The hinge barrel on which a car wash's side dryer swings by 20°.

- Datum: the barrel's middle, on the hinge axis.
- Hanger: two cheeks with inner faces at ±123.9 mm carry a fixed 20 mm pin.
- Bushes: one at each end, 20 mm bore, 23 mm outside, 20 mm long, with a flange 30 mm across and 1.5 mm thick that runs against the cheek.
- Dryer: two arms of 9.53 mm plate, inner faces at ±98 mm, are welded round the barrel and can be cut to suit it.
- Load: 90 kg of dryer and up to 2.5 kN from its cylinder, together up to 1.6 kN on one bush.
- The bushes must be in line after welding. A little end play is wanted.
- Wet, detergents; 400 a year.

Welding the arms will pull the barrel slightly, so the seats for the bushes have to be finished afterwards. That decides the stock: thick-walled S235 tube, 34.9 mm outside with a 6.35 mm wall. Its 22.2 mm bore is just under the bushes' 23 mm, and only 0.4 mm a side remains to be reamed. A plain reamer would follow the pulled bore, so each seat is reamed with a pilot guided in the barrel's other end, which puts the two in line.

Each seat is 25 mm deep, 5 mm more than the bush, so the bush never bottoms. Some 6 mm of wall remains round it. The worst bush sees 1.6 kN / (20 × 20 mm²) = 4 MPa, little for a slow swing.

Sawn to 243.4 mm, the barrel with both flanges measures 246.4 mm between cheeks 247.8 mm apart. The 1.4 mm of end play also has to absorb the coating. The ends stand 14 mm beyond the arms, which keeps the weld away from the barrel's faces.

The model, in FreeCAD:

```python
"""Swing tube."""

import FreeCAD as App
import Part
from FreeCAD import Vector

T_MID = 6.35
SWING_TUBE = 34.925
SWING_TUBE_L = 243.4
BUSH_D = 23
BUSH_L = 20


def ring(inner, outer, z0, z1):
    base = Vector(0, 0, z0)
    return Part.makeCylinder(outer / 2, z1 - z0, base).cut(Part.makeCylinder(inner / 2, z1 - z0, base))


tube = ring(SWING_TUBE - 2 * T_MID, SWING_TUBE, -SWING_TUBE_L / 2, SWING_TUBE_L / 2)
for s in (-1, 1):
    tube = tube.cut(Part.makeCylinder(BUSH_D / 2, BUSH_L + 5, Vector(0, 0, s * SWING_TUBE_L / 2), Vector(0, 0, -s)))

result = tube
Part.show(result)
```
